Under a griddle plate hangs a container for the insulation that backs the heating elements. Datum: the centre of the plate's underside. It must hold two boards that together cover 610 x 401 mm, 25 thick and 2 kg, and surround the elements up to the plate without touching it. Four spacers at x ±155, y ±134 end 50 mm below the plate; each takes a screw with an 8 mm shoulder, 3 long, under a 13 mm head. The plate reaches 350 °C and this part stays much cooler, so each spacer shifts up to 0.8 mm outward. Six element legs of 8.5 mm pass down at x -278, y ±53, ±81 and ±187. The elements, sheathed in alloy 800, run at about 600 °C and are free to grow along x under the bars that press them to the plate. Temperature sensors are reached from below through a 120 x 30 tube at the centre, 2 mm thick. For service the part drops between rails 416 apart in y; a lip limits x to 636. Build rate is 300 a year.

Because the plate grows and this part hardly does, it may hang but not be clamped. The 2 mm floor lies on the screw heads with 1 mm of the shoulder's length to spare. Its four slots are 8.5 mm wide, point at the centre and give 1.5 mm each way, nearly twice the 0.8 mm needed.

The rest is an open box in 304, laser-cut with four walls folded up. It measures 620 x 410 mm, which takes the boards with about 3 mm round them and leaves 3 mm to each rail on the way down. The walls are 52.5 mm high and end 0.5 mm under the plate, so they close in the heat without carrying anything.

The legs pass through slots 14 mm wide and 20 mm long in x. A round 14 mm hole, 2.75 mm clear, would cover the 1.3 mm the plate moves there, but the elements are hotter and slide on it: 278 mm x 17e-6 x 580 K is 2.7 mm along x if they grow evenly from the middle, and up to twice that if they hold at the far end. A round hole would leave nothing to spare in the first case and be 2.7 mm short in the second. The slots are 5.75 mm clear that way, against 5.5 mm at most, and 2.75 mm across. The boards' designer is asked to make the boards' six leg holes into the same 14 x 20 mm slots, or the legs would still catch there. The central opening is 116 x 26 mm and matches the inside of the sensor tube, which stands on its edge.

CAD program (OpenSCAD, mm):

```openscad
// Heater tray; z = 0 is the underside of its floor, 53 mm below the plate's underside.

$fn = 96;

T2 = 2;
PLAY = 0.5;
RUN = 28;
LANE = 50;
LEG_X = -278;
LEG_Y = LANE / 2 + RUN;
ELEMENT_YS = [for (k = [-1:1]) k * (LANE + 3 * RUN)];
LEGS = [for (y = ELEMENT_YS, j = [-1, 1]) [LEG_X, y + j * LEG_Y]];
SPACER_L = 50;
SPACERS = [for (x = [-155, 155], y = [ELEMENT_YS[0], ELEMENT_YS[2]]) [x, y]];  // the tray hangs on them, and drops between the rails for service
SHOULDER_D = 8;
SHOULDER_L = 3;
TRAY_SLIDE = 1.5;
TRAY_W = 620;
TRAY_D = 410;
TRAY_H = SPACER_L + SHOULDER_L - PLAY;
SLAB_HOLE = 14;
LEG_SLOT = 20;  // length in x of the legs' slots, SLAB_HOLE wide: the hot elements slide that way
SHIELD_L = 120;  // a well through tray and slabs, which keeps the elements' heat off bulbs and capillaries
SHIELD_W = 30;
eps = 0.01;

// A rectangle on y = 0, with its lower corners rounded.
module round_bottom(w, h, r) {
    hull() {
        for (x = [r - w / 2, w / 2 - r])
            translate([x, r]) circle(r);
        translate([-w / 2, r]) square([w, h - r]);
    }
}

// A U of sheet on z = 0, open along y, with bends of inside radius t.
module fold(w, width, h, t) {
    rotate([90, 0, 0])
        linear_extrude(width, center = true)
            difference() {
                round_bottom(w, h, 2 * t);
                translate([0, t]) round_bottom(w - 2 * t, h - t + eps, t);
            }
}

// An open box on z = 0, with relieved corners.
module pan(w, d, h, t) {
    fold(w, d - 5 * t, h, t);
    rotate([0, 0, 90]) fold(d, w - 5 * t, h, t);
}

// A slot of overall length l and width d.
module slot(l, d) {
    hull()
        for (x = [-1, 1] * (l - d) / 2)
            translate([x, 0]) circle(d = d);
}

difference() {
    pan(TRAY_W, TRAY_D, TRAY_H, T2);

    translate([0, 0, -eps])
        linear_extrude(T2 + 2 * eps) {
            for (p = LEGS)
                translate(p) slot(LEG_SLOT, SLAB_HOLE);

            offset(r = T2) offset(delta = -T2)
                square([SHIELD_L - 2 * T2, SHIELD_W - 2 * T2], center = true);

            for (p = SPACERS)
                translate(p)
                    rotate(atan2(p.y, p.x))
                        slot(2 * TRAY_SLIDE + SHOULDER_D + PLAY, SHOULDER_D + PLAY);
        }
}
```
